Three 1.9 mm lid plates meet at the middle of a robot, and a stack of circuit boards stands on them. One part under the lid has to hold the plates together and locate the stack. Positions are from the robot's axis, x along one wheel's axle.

- Six fixings at radius 16, at 30 degrees and every 60 degrees from there, two in each plate.
- The stack stands on four spacers with M3 studs 6 mm long. One uses the fixing at (13.9, -8). The others stand at (59, -8), (21, 36.4) and (58.3, 42).
- The plates only have slots or loose holes there, so they can't locate the studs.
- Cables rise through a 22 mm hole on the axis, which must stay clear.
- Screws go in from above; once the lid is on, nobody can reach a nut below.
- 1,000 a year.

With no access from below, the part itself must hold the threads. All nine lie in one plane, so a flat plate does it: 3.04 mm steel, laser cut, then drilled and tapped in one jig, which also sets the studs' spacing. The thickness gives six turns of M3. A 6 mm stud has 4.1 mm left under the lid, so it passes right through the thread.

The middle is a ring, 42 mm outside and 24 mm inside. It bridges all three seams and stays 1 mm clear of the cable hole all round.

Two arms reach the outer studs. One runs straight from the ring to (59, -8). The other goes to (21, 36.4), bends there and ends at (58.3, 42), so one arm serves two studs. At 9 mm wide, the arms leave 3 mm of steel on each side of a thread. Filling the area between them would add mass and hold nothing more.

CAD program (CadQuery, mm):

```python
"""Lid joiner. The lid's centre ring, with arms that take the studs of the board spacers."""

from math import atan2, cos, degrees, dist, radians, sin
import cadquery as cq

WALLS = (240, 0, 120)  # turns of the ring's three pairs of holes
TAPPED_T = 3.04  # the plate's thickness, one diameter of M3 thread
M3 = 3
SECTOR_HALF_ANGLE = 60
CENTRE_SCREW_R = 16
CENTRE_SCREW_ANGLE = 30
SLOT_OFFSET = 19.5
CROSS_X = 65.5
MOUNT_X, MOUNT_Y = (59, 72), 8
RING_OD, RING_ID = 42, 24
JOINER_ARM_W = 9


def turned(point, angle):
    """A point of the plan, turned about the middle."""
    c, s = cos(radians(angle)), sin(radians(angle))
    return (point[0] * c - point[1] * s, point[0] * s + point[1] * c)


def both_sides(points):
    return [(x, side * y) for x, y in points for side in (1, -1)]


CENTRE_SCREWS = both_sides([turned((CENTRE_SCREW_R, 0), CENTRE_SCREW_ANGLE)])
RING_HOLES = [turned(p, a) for a in WALLS for p in CENTRE_SCREWS]
SLOT_SPACERS = [turned((CROSS_X, -SLOT_OFFSET - 10), SECTOR_HALF_ANGLE), turned((CROSS_X - SLOT_OFFSET - 4, 0), SECTOR_HALF_ANGLE)]
RING_SPACER = CENTRE_SCREWS[1]
FRONT_SPACER = (MOUNT_X[0], -MOUNT_Y)
JOINER_ARMS = [(RING_SPACER, FRONT_SPACER), ((0, CENTRE_SCREW_R), SLOT_SPACERS[1]), SLOT_SPACERS]
JOINER_HOLES = [*RING_HOLES, FRONT_SPACER, *SLOT_SPACERS]

joiner = cq.Workplane("XY").circle(RING_OD / 2).extrude(TAPPED_T)
for start, end in JOINER_ARMS:
    angle = degrees(atan2(end[1] - start[1], end[0] - start[0]))
    arm = (
        cq.Workplane("XY")
        .center((start[0] + end[0]) / 2, (start[1] + end[1]) / 2)
        .slot2D(dist(start, end) + JOINER_ARM_W, JOINER_ARM_W, angle)
        .extrude(TAPPED_T)
    )
    joiner = joiner.union(arm)

result = (
    joiner.faces(">Z")
    .workplane(origin=(0, 0, 0))
    .hole(RING_ID)
    .pushPoints(JOINER_HOLES)
    .hole(M3)
)
```
